A drone's slide-in battery needs an open-topped box for a welded block of 24 cells, 64.2 × 171.7 × 71.4 mm and 1.69 kg, and for a 50 × 6 × 36 mm circuit board in front of it. It rides on two rail lips, 3 mm thick, 52 mm apart and with 58 mm between the walls below them, whose floor lies 9.5 mm under the lips' tops and whose mouth flares by 2.3 mm a side; bulkhead and catch stand 193.5 mm apart, the rails ending 10 mm short of the one, against a crossbar as high as the lips, and 4 mm short of the other, the next battery's centre is 76 mm away, an 18 × 10 mm plug faces forward 14 mm above the lips, and a lid with 8 mm of room closes it on a 1.5 mm gasket. The box must refuse to go in backwards, keep out rain and dust, let the cells vent through a 20 mm membrane and bear a 14 g landing at 1.9 kg; 200 are made a year.

Two hundred boxes a year don't repay a large mould, so this one is printed in ASA, open side up.

It measures 73 × 193 × 67 mm, which leaves 3 mm to the next battery. Walls are 2.4 mm and the floor 2 mm. The underside rests on the rail lips, so a landing presses it onto them and not onto the runners. These are hooked strips that reach under the lips with 0.3 mm of side play and 0.4 mm of height. Their front 10 mm taper to find the rails. In the print they hold the floor 6 mm off the bed, so the floor needs support beneath it, and the faces that slide on the lips must be cleaned of its remains. At the tail a 3 mm heel reaches 33 mm from the middle, while the flared mouth ends at 31.3 mm, so the box can't enter tail first.

Six screw bosses stand where the round cells leave room, the middle pair in the valleys between them. A 1 mm step on each stops the lid when the gasket is squeezed by a third. The screws stand inside the gasket's line, though, where rain could creep past their heads to the cells, so each head is set in a dab of neutral-cure silicone. Whoever opens the box cuts it out, and sets the heads afresh on closing. The membrane sits in a shallow seat in the rear wall. A lattice of 1 mm recesses marks the flanks.

The part in FreeCAD (millimetres):

```python
"""Pack case."""

import FreeCAD as App
import Part
from FreeCAD import Vector

PILOT = {2.2: 1.7, 2.9: 2.3}
PLAY = 0.2
LEAD_IN = 0.5
PACK_W = 73
PACK_L = 193
CASE_H = 67
PACK_CORNER = 4
PACK_WALL = 2.4
PACK_FLOOR = 2
PACK_BOSS = 6
PACK_VENT, PACK_VENT_Z, MEMBRANE_D, LID_STOP = 14, 48, 20, 4.4
LID_SCREWS = [(x, y) for x in (-32.5, 32.5) for y in (-82, 4, 92)]  # inside the gasket's line, so their heads are set in silicone
LATTICE = [(-85, 4), (85, 4), (54, 59), (-54, 59)]
LATTICE_PITCH, LATTICE_RIB, LATTICE_DEPTH = (23.5, 11), 2, 1
RUNNER = [(23.2, 0), (23.2, -6), (28.7, -6), (28.7, -3.4), (25.7, -3.4), (25.7, 0)]
RUNNER_NOSE, RUNNER_TAPER = [(23.2, 0), (23.2, -6), (26.7, -6), (26.7, -5), (24.4, -5), (24.4, 0)], 10
HEEL, HEEL_L = [(23.2, 0), (23.2, -6), (33, -6), (33, 0)], 3  # wider than the rails' mouth, so that a pack can't go in tail first
TRAY_BAR = 10
GASKET_SEAT = 1
PLUG_Z = 14
PLUG_BODY = (18, 10)
X, Y, Z = Vector(1, 0, 0), Vector(0, 1, 0), Vector(0, 0, 1)
SIDES = (1, -1)
LID_Z = CASE_H + GASKET_SEAT


def level(points, z):
    return [Vector(x, y, z) for x, y in points]


def upright(outline, y):
    return [Vector(x, y, z) for x, z in outline]


def polygon(points):
    return Part.Face(Part.makePolygon(points + points[:1]))


def pad(outline, y, depth):
    """Draws an upright polygon and extrudes it towards -Y."""
    return polygon(upright(outline, y)).extrude(Y * -depth)


def slab(width, length, height, corner, z=0):
    """A centred box with rounded upright edges."""
    box = Part.makeBox(width, length, height, Vector(-width / 2, -length / 2, z))
    return box.makeFillet(corner, [e for e in box.Edges if abs(e.Vertexes[0].Z - e.Vertexes[1].Z) > height / 2])


def rounds(places, along, diameter, length):
    """Round bosses that start at these places."""
    return [Part.makeCylinder(diameter / 2, length, p, along) for p in places]


def flared(near, far):
    """A solid with flat sides between two polygons."""
    faces = [polygon(near[::-1]), polygon(far)]
    for i in range(len(near)):
        j = (i + 1) % len(near)
        faces.append(polygon([near[i], near[j], far[j], far[i]]))
    return Part.makeSolid(Part.makeShell(faces))


# lattice panes in the +X side
lattice_x = PACK_W / 2 - LATTICE_DEPTH
lattice_z = (LATTICE[0][1] + LATTICE[2][1]) / 2
frame = polygon([Vector(lattice_x, y, z) for y, z in LATTICE]).extrude(X * LATTICE_DEPTH)
pane_l, pane_h = (p - LATTICE_RIB for p in LATTICE_PITCH)
panes = []
for i in range(8):
    for j in range(5):
        y = (i - 3.5) * LATTICE_PITCH[0]
        z = lattice_z + (j - 2) * LATTICE_PITCH[1]
        pane = Part.makeBox(LATTICE_DEPTH, pane_l, pane_h, Vector(lattice_x, y - pane_l / 2, z - pane_h / 2)).common(frame)
        if pane.Volume > 15 * LATTICE_DEPTH:
            panes += pane.Solids

# shell and screw bosses
case = slab(PACK_W, PACK_L, CASE_H, PACK_CORNER)
case = case.cut(slab(PACK_W - 2 * PACK_WALL, PACK_L - 2 * PACK_WALL, CASE_H, 2, PACK_FLOOR))
case = case.multiFuse(rounds(level(LID_SCREWS, 0), Z, PACK_BOSS, CASE_H)).removeSplitter()
case = case.multiFuse(rounds(level(LID_SCREWS, CASE_H), Z, LID_STOP, GASKET_SEAT)).removeSplitter()

# runners
tail = PACK_L / 2
runner_l = PACK_L - TRAY_BAR - RUNNER_TAPER
rails = []
for s in SIDES:
    runner, nose, heel = ([(s * x, z) for x, z in section] for section in (RUNNER, RUNNER_NOSE, HEEL))
    rails.append(pad(heel, tail, HEEL_L))
    rails.append(pad(runner, tail, runner_l))
    rails.append(flared(upright(runner, tail - runner_l), upright(nose, tail - runner_l - RUNNER_TAPER)))
case = case.multiFuse(rails).removeSplitter()

# screw holes, lattice, vent and plug
case = case.cut(rounds(level(LID_SCREWS, LID_Z), -Z, PILOT[2.2], 8))
case = case.cut(panes + [pane.mirror(Vector(0, 0, 0), X) for pane in panes])
vent = [Vector(0, PACK_L / 2, PACK_VENT_Z)]
case = case.cut(rounds(vent, -Y, PACK_VENT, PACK_WALL))
case = case.cut(rounds(vent, -Y, MEMBRANE_D + 2 * PLAY, LEAD_IN))
plug_w, plug_h = (v + 2 * PLAY for v in PLUG_BODY)
case = case.cut(Part.makeBox(plug_w, PACK_WALL, plug_h, Vector(-plug_w / 2, -PACK_L / 2, PLUG_Z - plug_h / 2)))

result = case.removeSplitter()
Part.show(result)
```
